This plate closes the front of a laboratory oil tester, facing a cup at up to 400 °C. Moving arms pass through it. It is slid on from the front over the finished flame arm. Datum: centreline x, cover front y, bench z (mm).

- Fits a cover 263 wide inside, roof underside z 153.5, corner radius 2.
- Screws up through the floor (underside z 15), M4, at (x,y) (-112,20), (-48,20), (120,20), (60,22), (88,22).
- Flame arm and jet: x -92 to -71, z 99.6 to 103.2.
- Lid arm: x -124 to -108, z 104.5 to 107.5. Its hub end, 18 wide, goes in from the front after the plate is on.
- Lift tongue: 8 wide at x 86, travelling between z 40 and 131; a cable above it leaves at up to z 135.5.
- Two 10 square rails: x -70 and 104, z 51.5.
- M8 valves: x -111 and -81.5, z 137.
- Heat shield, 8 behind the plate: two M3 screws from behind, x -26 and 36, z 136.
- Heater lead grommet, 10: x -30, z 38. Pilot hose with clamp, 6.2: x -72, z 38.
- Splashed with oil, wiped with solvent. 120 a year.

Hot oil and solvent would attack paint here, so the plate is bare 304, 2 mm thick, laser-cut, bent once and polished. The bend makes a foot that runs 26 mm back under the floor, and its five M4 screws come up from below. Two M3 bushes, 6 mm across and 8 mm long, are welded to the plate's back for the heat shield's screws; they are separate pieces, not in the program below. No screws show on the face.

Each opening follows what passes through it. The flame slot is 34 × 7.5 mm, because the jet hangs lower than the arm and must pass when the plate is slid on. The lid slot is 19 × 5.5 mm, wide enough for the arm's 18 mm hub end and leaving 1.25 mm above and below the arm. The lift slot is 10 mm wide, 1 mm clear of the tongue on each side, and reaches z 142 for the cable above it.

The rails get 11.2 mm square holes, so they locate on the deck behind and never bind in the plate. The pilot's hole is 8 mm, wide enough for the clamped hose. The top corners are rounded by 2 mm to follow the cover's bends.

The part in FreeCAD (millimetres):

```python
"""Front plate."""

import math

import FreeCAD as App
import Part
from FreeCAD import Vector

CLEAR = {2: 2.4, 3: 3.4, 4: 4.5}  # clearance holes
FIT = 0.4  # a side, between folded sheets that nest: room for two coats of powder and the brake's scatter
WIDTH = 266
BASE_TOP = 155
SHEET, COVER_BEND = 1.5, 2
INNER_HALF = WIDTH / 2 - SHEET - FIT
INNER_TOP = BASE_TOP - SHEET - FIT
FLOOR = 15  # underside of the chassis, the height of the feet
FLOOR_TOP = FLOOR + SHEET
PLATE_Y, PLATE_T, PLATE_FOOT = 2, 2, 28
PLATE_BACK = PLATE_Y + PLATE_T
PLATE_SCREW = (-112, 20)
CUP_X = 17
CUP_LOW = 62
CUP_DEPTH = 33.5
CUP_FLOOR = 3
CUP_H = CUP_FLOOR + CUP_DEPTH
RIM = CUP_LOW + CUP_H
TRAY = 144
HEATER_LEAD, LEAD_HOLE = (-30, 38), 10
RAIL = 10
RAIL_GAP = 10
RAIL_X = [CUP_X + side * (TRAY / 2 + RAIL_GAP + RAIL / 2) for side in (-1, 1)]
PILOT_AT = (-72, -89)
PILOT_RUN = 38
PILOT_HOLE = 8
TUBE_D = 3
VALVE_X, VALVE_Z, VALVE_THREAD = (-111, -81.5), 137, 8
DECK_SPACER = 40
DECK_LOW = FLOOR_TOP + DECK_SPACER
DECK_SPACERS = [(-48, 20), (120, 20), (-118, 125), (118, 125)]
RAIL_Z = DECK_LOW - RAIL / 2
SWEEP_SLOT_X = -80
SWEEP_SLOT = (34, 7.5)
SWEEP_Z = RIM + 1.7  # underside of strip and tube; the rim rises 0.4 when hot
TUBE_Z = SWEEP_Z + TUBE_D / 2
LID_ARM_T = 3
LID_ARM_Z = 104.5
LID_SLOT_X, LID_SLOT = -116, (19, 5.5)
ARM_X = 86
LIFT_SLOT = (10, 37, 142)
ROD_X = (60, 88)
ROD_Y = 22


def folded(x, points, t, r):
    """Section of a bent sheet: the points follow its outer face and turn left, r is the inner radius."""
    (y0, top), (_, low), (foot, _) = points
    yc, zc = y0 + t + r, low + t + r  # centre of the bend

    def bend(radius):
        d = radius * math.sqrt(0.5)
        return Part.Arc(
            Vector(x, yc - radius, zc), Vector(x, yc - d, zc - d), Vector(x, yc, zc - radius)
        ).toShape()

    def line(a, b):
        return Part.makeLine(Vector(x, *a), Vector(x, *b))

    return Part.Face(Part.Wire([
        line((y0, top), (y0, zc)),
        bend(r + t),
        line((yc, low), (foot, low)),
        line((foot, low), (foot, low + t)),
        line((foot, low + t), (yc, low + t)),
        bend(r),
        line((y0 + t, zc), (y0 + t, top)),
        line((y0 + t, top), (y0, top)),
    ]))


def window(x, z, width, height, radius=0):
    """Cutter for a rectangular opening in the upright, centred at x, z."""
    box = Part.makeBox(width, PLATE_T, height, Vector(x - width / 2, PLATE_Y, z - height / 2))
    if radius:
        box = box.makeFillet(radius, [e for e in box.Edges if e.BoundBox.YLength > PLATE_T / 2])
    return box


def bore(x, z, radius):
    """Cutter for a round hole in the upright."""
    return Part.makeCylinder(radius, PLATE_T, Vector(x, PLATE_BACK, z), Vector(0, -1, 0))


ROD_HOLES = [(x, ROD_Y) for x in ROD_X]

low = FLOOR - PLATE_T
section = folded(-INNER_HALF, [(PLATE_Y, INNER_TOP), (PLATE_Y, low), (PLATE_FOOT, low)], PLATE_T, PLATE_T)
plate = section.extrude(Vector(2 * INNER_HALF, 0, 0))
corners = [e for e in plate.Edges if e.CenterOfMass.z > INNER_TOP - 0.01 and e.Length < 2 * PLATE_T]
plate = plate.makeFillet(COVER_BEND, corners)

cutters = [
    window(SWEEP_SLOT_X, TUBE_Z, *SWEEP_SLOT, 2),
    window(LID_SLOT_X, LID_ARM_Z + LID_ARM_T / 2, *LID_SLOT, 0.5),
    window(ARM_X, (LIFT_SLOT[1] + LIFT_SLOT[2]) / 2, LIFT_SLOT[0], LIFT_SLOT[2] - LIFT_SLOT[1], 1),
]
cutters += [window(x, RAIL_Z, RAIL + 1.2, RAIL + 1.2) for x in RAIL_X]
cutters += [bore(x, VALVE_Z, VALVE_THREAD / 2 + 0.15) for x in VALVE_X]
cutters.append(bore(*HEATER_LEAD, LEAD_HOLE / 2))
cutters.append(bore(PILOT_AT[0], PILOT_RUN, PILOT_HOLE / 2))
cutters += [
    Part.makeCylinder(CLEAR[4] / 2, PLATE_T, Vector(x, y, low))
    for x, y in DECK_SPACERS[:2] + ROD_HOLES + [PLATE_SCREW]
]

result = plate.cut(cutters)
Part.show(result)
```
